Behind the camera of a drone sits a motor controller board, 72 × 84 × 1.6 mm, on 10 mm spacers. It needs a cover against knocks and fingers that lets its heat out. From the board's centre, M3 screws at (±31, ±37) pass through cover, board and spacers. Plugs up to 7 mm high leave over the middle 50 mm of both 72 mm edges and the middle 54 mm of the edge at +x. The drone flies in dry weather, and 150 covers are needed a year.

Four screws already run through the board, so the cover uses them too. It has a 7 mm post round each, which stands on the board and passes the clamping force down to the spacers, so the thin shell isn't squeezed.

The shell is 1.6 mm thick and stands 15 mm above the board, with 13.4 mm free inside. Its skirt reaches 3 mm below the board's top face, with 1 mm of play all round, so the board's edge is covered as well, except at the plugs.

Three sides are cut open to 8 mm above the board, 52 mm wide on the short edges and 56 mm at +x, so every plug can be pulled with the cover on. Seven slots of 2.5 × 44 mm in the roof let warm air out; they are too narrow for a finger. PA12 powder printing suits the posts, thin walls and slots at 150 a year.

CAD program (FreeCAD, mm):

```python
"""Controller cover. Stands on the gimbal board (z = 0), open at three edges for the plugs."""

import FreeCAD as App
import Part
from FreeCAD import Vector

M3_CLEAR = 3.4
SHELL = 1.6
CONTROL_SIZE = (72, 84)
CONTROL_POST = 15
CONTROL_SKIRT = 3
CONTROL_HOLES = [(x, y) for x in (-31, 31) for y in (-37, 37)]


def circles(points, d, height):
    return [Part.makeCylinder(d / 2, height, Vector(x, y, 0)) for x, y in points]


def panel(w, h, radius, height, at=(0, 0), z=0):
    box = Part.makeBox(w, h, height, Vector(at[0] - w / 2, at[1] - h / 2, z))
    if not radius:
        return box
    upright = [e for e in box.Edges if e.BoundBox.ZLength > height / 2]
    return box.makeFillet(radius, upright)


w, h = (size + 2 for size in CONTROL_SIZE)
skirt = -CONTROL_SKIRT

part = panel(w + 2 * SHELL, h + 2 * SHELL, 5, CONTROL_POST + CONTROL_SKIRT, z=skirt)
part = part.makeChamfer(1, [e for e in part.Edges if e.CenterOfMass.z > CONTROL_POST - 0.01])
part = part.cut([
    panel(w, h, 3.4, CONTROL_POST + CONTROL_SKIRT - SHELL, z=skirt),
    panel(w - 22, 2 * h, 0, CONTROL_SKIRT + 8, z=skirt),
    panel(w, h - 30, 0, CONTROL_SKIRT + 8, (w / 2, 0), skirt),
])
part = part.fuse(circles(CONTROL_HOLES, 7, CONTROL_POST - 1)).removeSplitter()
part = part.cut(circles(CONTROL_HOLES, M3_CLEAR, CONTROL_POST))
part = part.cut([panel(2.5, 44, 1, CONTROL_POST, (x, 0)) for x in range(-21, 22, 7)])

result = part.removeSplitter()
Part.show(result)
```
